- Top half and fixed front of a floor robot's body. Origin on the floor under its centre; front −x. 200,000 a year; water gets spilt on it.
- Base: inside radius 123.5, rim z 40; ribs end at z 36.4. Six 5.8 sockets, floor z 43, on radius 110 every 60° from 30°; 2.6 screws. Two drain pipes, 6.7 × 12 inside, stand at (−42.8, ±45) with their mouths at z 44.5, and open under the robot. Thumb window at +x, 24 wide, sill z 33.
- Lid: 232 across, z 56 to 62, front edge x −44.4 to y ±54.5, then slanting 38° forward. Hooks at (−44.4, ±45) and a thumb latch at (116, 0) catch at z 43. Locating holes 3.4 at (−36, ±28). Hand load 50 N.
- Lift-out bin: x −15.4 to 81.4, y ±65.4, corners 12, one (+x, +y) 24; underside z 35.2. Ports 7.4 × 22 at x −4.5 and 28 round at x 40, ringed by 3.5 of foam.
- Button: radius 12.6 about x −34.5, flat at −38.9; its skirt hangs 0.6 outside this outline, and its stem slides 1.4 inside it.
- Board: top z 46, screws at x −43.5 and −22.5, y ±19.
- Tank: screws (−70, ±54.5), z 54.6; filler x −58.6, mist x −74.
- Charging socket: hold down at (−12, 113), z 33.7.

One part has to locate almost everything on top, so I mould it in ABS, mostly 1.6 thick, with every feature drawing straight up or down.

A spigot of radius 123.2 enters the base with nearly 0.3 to spare, and six cored bosses drop into the base's sockets. The deck lies at z 56 under the lid. The front segment rises from it to z 62 and is hollow below, for the tank.

The bin's well has 0.6 clearance at its mouth and tapers 1.5° a side, so the bin finds its own way down. Scoops 26 wide beside it let fingers in. The well's floor is open round both ports, so the foam reaches its seats.

Water decides the rest. A kerb 1.5 high surrounds the well and the latch socket, and the button's opening is a chimney up to z 58. The two front hook sockets have no kerb and are open below, so the deck drains through them into the base's pipes. Two tapered pegs centre the lid within 0.1.

The model, in build123d:

```python
"""Upper shell."""

from collections import namedtuple
from functools import cache
from math import cos, radians, sin, tan
from build123d import *

WALL, THIN, LIGHT = 1.6, 1.4, 1.2           # shells; housings; tank and small pieces
DRAFT = 1
FINE = 0.6
PLAY = 0.2
LEAD_IN = 0.3
INNER_R, OUTER_R = 0.8, 2.2                 # where a wall meets its floor
LIGHT_R = LIGHT / 2
ROOT_R = WALL / 4
PILOT_D = 1.84
BOSS_D = 4.8
BIG_PILOT_D = 2.08
BIG_BOSS_D = 5.4
BODY_R, HEIGHT = 125, 62
SEAM_Z = 46.5
SPIGOT_Z = 36.5
SPIGOT_R = 123.3
SEAM_R = 124.2
RIM_Z, RIM_OUTER_R, RIM_INNER_R, GROOVE_R = 59, 122.4, 118.5, 117.4
DECK_Z = 56
CEILING_Z = DECK_Z - WALL
LID_R, LID_TOP_R, BEVEL_Z = 116, 112.4, 58
EDGE_X, EDGE_HALF, WING_ANGLE, EDGE_CORNER_R, EDGE_GAP = -44.7, 54.5, 38, 6, 0.3
BUTTON_X = -34.5
BUTTON_R = 12.6
BUTTON_FLAT_X = -38.9
BUTTON_CORNER_R = 2.2
PLUG_X, PLUG_LENGTH, PLUG_WIDTH, PLUG_CORNER_R, PLUG_SUNK = -60.6, 25.6, 12.8, 1.2, 1.1
OUTLET_X, OUTLET_D = -74, 4.6
MARK_Y, MARK_LENGTH, MARK_WIDTH, MARK_DEPTH = 38, 7, 3, 0.5
HOOK_Y = 45
HOOK_STANDOFF = 0.3
CATCH_Z = 43
SOCKET_DEPTH = 3.6
Hook = namedtuple("Hook", "width thick barb slope nose tail")       # slope of the holding face; the lead-in ends nose below the catch, the arm tail further
FRONT_HOOK, LATCH = Hook(8, WALL, 1.4, 40, 4.5, 0), Hook(12, 1.3, 1.5, 0, 3, 5)
THUMB_WIDTH, THUMB_SILL_Z = 24, 33                                  # the window through which the latch is pressed
PEG_X, PEG_Y, PEG_D, PEG_TOP_Z = -36, 28, 3.2, 59.4
KERB_Z = 57.5
SEGMENT_ROOT_R = 0.5
TOWER_CIRCLE_R = 110
TOWER_TOP_Z = 43
JACK_X = -12
JACK_Z = 30.2
JACK_PAD_Y = 121.8
JACK_WIDTH = 5
JACK_HEIGHT = 7
JACK_LENGTH = 11.4
JACK_Y = JACK_PAD_Y - PLAY
PORT_X = -4.5
PORT_LENGTH = 22
PORT_WIDTH = 7.4
PORT_CORNER_R = 2
FAN_X = 40
INLET_D = 28
BIN = (-15.4, 81.4, -65.4, 65.4)
BIN_CORNER_R = 12
BIN_KEY_R = 24
BIN_Z = 35.2
SCOOP_WIDTH, SCOOP_REACH, SCOOP_Z, SCOOP_R = 26, 14, 44, 6
FOAM_WIDTH = 3.5
BOARD_Z = 44.4
BOARD_THICK = 1.6
BOARD_TOP_Z = BOARD_Z + BOARD_THICK
BOARD_SCREWS = [(x, side * 19) for x in (-43.5, -22.5) for side in (1, -1)]
CHIMNEY_Z = 58
TANK_TOP_Z = 54.6
TANK_SEAT_Z = 59.4
TANK_SCREWS = [(-70, side * 54.5) for side in (1, -1)]
FILLER_X = -58.6
FILLER_D = 8
SEAT_D = 18.6
ADD, CUT, KEEP = Mode.ADD, Mode.SUBTRACT, Mode.INTERSECT
CENTRE = [(0, 0)]
PEGS = [(PEG_X, side * PEG_Y) for side in (1, -1)]


def polar(r, angle, x=0, y=0):
    return x + r * cos(radians(angle)), y + r * sin(radians(angle))


TOWER_ANGLES = range(30, 360, 60)
TOWERS = [polar(TOWER_CIRCLE_R, a) for a in TOWER_ANGLES]
HOOKS = [(Location((EDGE_X + EDGE_GAP, side * HOOK_Y), 180), FRONT_HOOK, HEIGHT - WALL) for side in (1, -1)] + [(Location((LID_R, 0)), LATCH, BEVEL_Z - 0.2)]


def oblong(sides, r=0, grow=0):
    """A rectangle (x0, x1, y0, y1) with corners of radius r, grown all round."""
    x0, x1, y0, y1 = sides
    with BuildSketch() as sketch, Locations(((x0 + x1) / 2, (y0 + y1) / 2)):
        size = (x1 - x0 + 2 * grow, y1 - y0 + 2 * grow)
        RectangleRounded(*size, r + grow) if r else Rectangle(*size)
    return sketch.sketch


def about(x, y, along_x, along_y):
    return x - along_x / 2, x + along_x / 2, y - along_y / 2, y + along_y / 2


def circles(d, points=CENTRE):
    with BuildSketch() as sketch, Locations(*points):
        Circle(d / 2)
    return sketch.sketch


def profile(points, plane=Plane.XZ, fillets=()):
    """A closed outline; fillets are (index of the corner, radius)."""
    with BuildSketch(plane) as sketch:
        Polygon(*points, align=None)
        for k, r in fillets:
            fillet(sketch.vertices().sort_by_distance(Vector(*points[k]))[0], r)
    return sketch.sketch


def prism(sketch, z0, z1, angle=DRAFT, r=0):
    """The sketch at z0, drawn to z1 and narrowing on the way by the draft angle; r rounds the edge at z1."""
    with BuildPart() as body:
        extrude(Pos(Z=z0) * sketch, abs(z1 - z0), dir=(0, 0, z1 - z0))
        if angle:
            sides = [f for f in body.faces() if abs(f.normal_at().Z) < 0.5]
            draft(sides, Plane((0, 0, z0), z_dir=(0, 0, z1 - z0)), angle)
        if r:
            fillet(body.faces().sort_by(Axis.Z, reverse=z1 > z0)[0].edges(), r)
    return body.part


def pad(sketch, z0, z1, angle=DRAFT, mode=ADD, r=0):
    add([solid for face in sketch.faces() for solid in prism(face, z0, z1, angle, r).solids()], mode=mode)


def pocket(sketch, z0, z1, angle=DRAFT, r=0):
    pad(sketch, z0, z1, angle, CUT, r)


def blend(piece, r):
    """Rounds the corners in which the last feature meets the piece."""
    fillet(piece.edges(Select.NEW), r)


def turned(points, at=CENTRE, fillets=(), mode=ADD):
    """An outline of (radius, z) turned about the upright through each place."""
    with BuildPart() as body:
        revolve(profile(points, fillets=fillets), Axis.Z)
    add([Pos(*place) * body.part.solid() for place in at], mode=mode)


def cored(d, mouth, end, angle=FINE):
    """The side of a cored hole, from the lead-in at its mouth to the middle of its floor."""
    r, way = d / 2, 1 if end > mouth else -1
    return [(r + LEAD_IN, mouth), (r, mouth + way * LEAD_IN), (r - abs(end - mouth) * tan(radians(angle)), end), (0, end)]


def bosses(points, root, top, floor, d=BOSS_D, pilot=PILOT_D):
    """Screw bosses, d across at the top, cored down to floor."""
    foot = d / 2 + abs(top - root) * tan(radians(FINE))
    turned([(0, root), (foot, root), (d / 2, top), *cored(pilot, top, floor)], points)


def crown_disc(z0, inset=0):
    """The bevelled disc that lid and white segment share."""
    foot = LID_R - inset + (BEVEL_Z - z0) * tan(radians(DRAFT))
    return [(0, z0), (foot, z0), (LID_R - inset, BEVEL_Z - 0.4 * inset), (LID_TOP_R - 0.45 * inset, HEIGHT - inset), (0, HEIGHT - inset)]


def front_outline(grow):
    """The white segment's side of the joint with the lid."""
    wing = polar(BODY_R, 90 + WING_ANGLE, EDGE_X, EDGE_HALF)
    corners = [(EDGE_X, -EDGE_HALF), (EDGE_X, EDGE_HALF), wing, (-1.2 * BODY_R, wing[1]), (-1.2 * BODY_R, -wing[1]), (wing[0], -wing[1])]
    with BuildSketch() as sketch:
        Polygon(*corners, align=None)
        offset(amount=grow, kind=Kind.INTERSECTION)
        fillet(sketch.vertices().sort_by(Axis.X)[-2:], EDGE_CORNER_R + grow)
    return sketch.sketch


def button_outline(grow=0):
    with BuildSketch() as sketch:
        add(circles(2 * (BUTTON_R + grow), [(BUTTON_X, 0)]))
        add(oblong((BUTTON_FLAT_X - grow, 0, -2 * BUTTON_R, 2 * BUTTON_R)), mode=KEEP)
        fillet(sketch.vertices().group_by(Axis.X)[0], max(BUTTON_CORNER_R + grow, 0.5))
    return sketch.sketch


def plug_outline(grow=0):
    return oblong(about(PLUG_X, 0, PLUG_WIDTH, PLUG_LENGTH), PLUG_CORNER_R, grow)


def bin_corners(grow=0):
    """One corner is rounder than the others, so that bin, filter and bin lid each fit one way only."""
    x0, x1, y0, y1 = BIN[0] - grow, BIN[1] + grow, BIN[2] - grow, BIN[3] + grow
    return [(x0, y0, BIN_CORNER_R + grow), (x1, y0, BIN_CORNER_R + grow), (x1, y1, BIN_KEY_R + grow), (x0, y1, BIN_CORNER_R + grow)]


def bin_outline(grow=0):
    corners = bin_corners(grow)
    return profile([(x, y) for x, y, _ in corners], Plane.XY, [(k, r) for k, (_, _, r) in enumerate(corners)])


def socket_outline(hook, grow=0):
    """The room in which one of the lid's hooks hangs and bends."""
    return oblong((-SOCKET_DEPTH, HOOK_STANDOFF, -hook.width / 2 - 0.6, hook.width / 2 + 0.6), 0.5, grow)


def port_outline(grow=0):
    return oblong(about(PORT_X, 0, PORT_WIDTH, PORT_LENGTH), PORT_CORNER_R, grow)


@cache
def make_upper_shell():
    root, under_top = CEILING_Z + 0.5, HEIGHT - WALL
    scoops = oblong(about((BIN[0] + BIN[1]) / 2, 0, SCOOP_WIDTH, 2 * (BIN[3] + SCOOP_REACH)), SCOOP_WIDTH / 2 - 3)
    with BuildPart() as shell:
        # spigot, side wall, rim and deck
        turned([(0, CEILING_Z), (GROOVE_R + 1.1, CEILING_Z), (RIM_INNER_R + 1, RIM_Z - WALL), (RIM_OUTER_R - WALL, RIM_Z - WALL), (SPIGOT_R - WALL, SEAM_Z), (SPIGOT_R - THIN, SPIGOT_Z),
                (SPIGOT_R - 0.4, SPIGOT_Z), (SPIGOT_R - 0.1, SPIGOT_Z + 1), (SPIGOT_R, SEAM_Z), (SEAM_R, SEAM_Z), (SEAM_R - 0.02, SEAM_Z + WALL),
                (RIM_OUTER_R, RIM_Z), (RIM_INNER_R, RIM_Z), (GROOVE_R, DECK_Z), (0, DECK_Z)],
               fillets=[(2, LIGHT_R), (3, LIGHT_R), (11, 0.6), (12, 0.6)])

        # the white segment, hollow from below
        with BuildPart() as segment:
            turned(crown_disc(root), fillets=[(3, 1.5)])
            pad(front_outline(-EDGE_GAP), root, HEIGHT + 1, mode=KEEP)
        blend(shell, SEGMENT_ROOT_R)
        with BuildPart(mode=CUT):
            turned(crown_disc(CEILING_Z, WALL), fillets=[(2, INNER_R), (3, INNER_R)])
            pad(front_outline(-EDGE_GAP - WALL), CEILING_Z, under_top, mode=KEEP, r=INNER_R)
        for side in (1, -1):
            pocket(oblong(about(EDGE_X - MARK_LENGTH / 2 + 1, side * MARK_Y, MARK_LENGTH, MARK_WIDTH), MARK_WIDTH / 2 - 0.1), HEIGHT, HEIGHT - MARK_DEPTH, 30)

        # the filler plug's recess, the mist outlet and the ring that bears on the disc's seat
        pad(plug_outline(THIN), under_top + 0.5, TANK_SEAT_Z, 0)
        turned([(SEAT_D / 2 - 1.5, TANK_SEAT_Z), (SEAT_D / 2 - 0.3, TANK_SEAT_Z), (SEAT_D / 2 - 0.3, under_top + 0.2), (SEAT_D / 2 - 1.5, under_top + 0.2)], [(OUTLET_X, 0)])
        pocket(plug_outline(PLAY), HEIGHT, HEIGHT - PLUG_SUNK, 0)
        pocket(circles(FILLER_D + 1, [(FILLER_X, 0)]), TANK_SEAT_Z, HEIGHT, 0)
        pocket(circles(OUTLET_D, [(OUTLET_X, 0)]), TANK_SEAT_Z, HEIGHT, 0)

        # bin well with finger scoops, open over the hood's port and the blower's inlet; a kerb keeps spilt water out
        well, scoop_wall = bin_outline(0.6 + THIN), offset(scoops, THIN, mode=Mode.PRIVATE)
        with BuildPart():
            pad(well, root, BIN_Z - THIN, 1.5, r=OUTER_R)
            pad(scoop_wall, root, SCOOP_Z - THIN, 3, r=SCOOP_R + THIN)
        blend(shell, INNER_R)
        with BuildPart():
            pad(well, DECK_Z - 0.5, KERB_Z, 3)
            pad(scoop_wall, DECK_Z - 0.5, KERB_Z, 3)
        blend(shell, ROOT_R)
        pocket(bin_outline(0.6), KERB_Z, BIN_Z, 1.5, INNER_R)
        pocket(scoops, KERB_Z, SCOOP_Z, 3, SCOOP_R)
        pocket(port_outline(FOAM_WIDTH + 0.8), BIN_Z - THIN, BIN_Z, 0)
        pocket(circles(INLET_D + 2 * FOAM_WIDTH + 1.6, [(FAN_X, 0)]), BIN_Z - THIN, BIN_Z, 0)

        # the button's chimney, and two pegs that locate the lid within 0.1
        pad(button_outline(), DECK_Z - 0.5, CHIMNEY_Z)
        pocket(button_outline(-LIGHT), CEILING_Z, CHIMNEY_Z, FINE)
        turned([(0, DECK_Z), (PEG_D / 2, DECK_Z), (PEG_D / 2, DECK_Z + 1.2), (PEG_D / 2 - 0.5, PEG_TOP_Z), (0, PEG_TOP_Z)], PEGS)

        # the hooks' sockets: the front two drain the deck; the latch's has a kerb, a screen behind it and the thumb window's upper half
        add([place * prism(socket_outline(hook, 1.3), root, CATCH_Z) for place, hook, _ in HOOKS])
        behind = LID_R - SOCKET_DEPTH
        pad(oblong((behind - 1.3, GROOVE_R + 0.8, -LATCH.width / 2 - 2, LATCH.width / 2 + 2)), DECK_Z - 0.5, KERB_Z, 3)
        pad(oblong((behind - 2.2, behind - 0.6, -THUMB_WIDTH / 2 - 2, THUMB_WIDTH / 2 + 2)), root, THUMB_SILL_Z + 1, FINE)
        add([place * prism(socket_outline(hook), CATCH_Z, KERB_Z, -FINE) for place, hook, _ in HOOKS], mode=CUT)
        pocket(oblong((RIM_INNER_R + 1.5, BODY_R, -THUMB_WIDTH / 2, THUMB_WIDTH / 2)), SEAM_Z, SPIGOT_Z, -3)

        # a cross rib holds the charging socket down in its cradle
        for size in ((JACK_WIDTH - 1, 1), (1, JACK_WIDTH)):
            pad(oblong(about(JACK_X, JACK_Y - JACK_LENGTH + 3, *size)), JACK_Z + JACK_HEIGHT / 2 + 0.1, root, -FINE)

        # bosses for the shell screws, the board and the tank
        front = [p for p in TOWERS if p[0] < EDGE_X]
        bosses(front, under_top + 0.3, TOWER_TOP_Z, under_top, BIG_BOSS_D, BIG_PILOT_D)
        bosses([p for p in TOWERS if p not in front], root, TOWER_TOP_Z, CEILING_Z, BIG_BOSS_D, BIG_PILOT_D)
        bosses(BOARD_SCREWS, root, BOARD_TOP_Z, CEILING_Z)
        bosses(TANK_SCREWS, under_top + 0.5, TANK_TOP_Z, under_top)
    return shell.part


result = make_upper_shell()
```
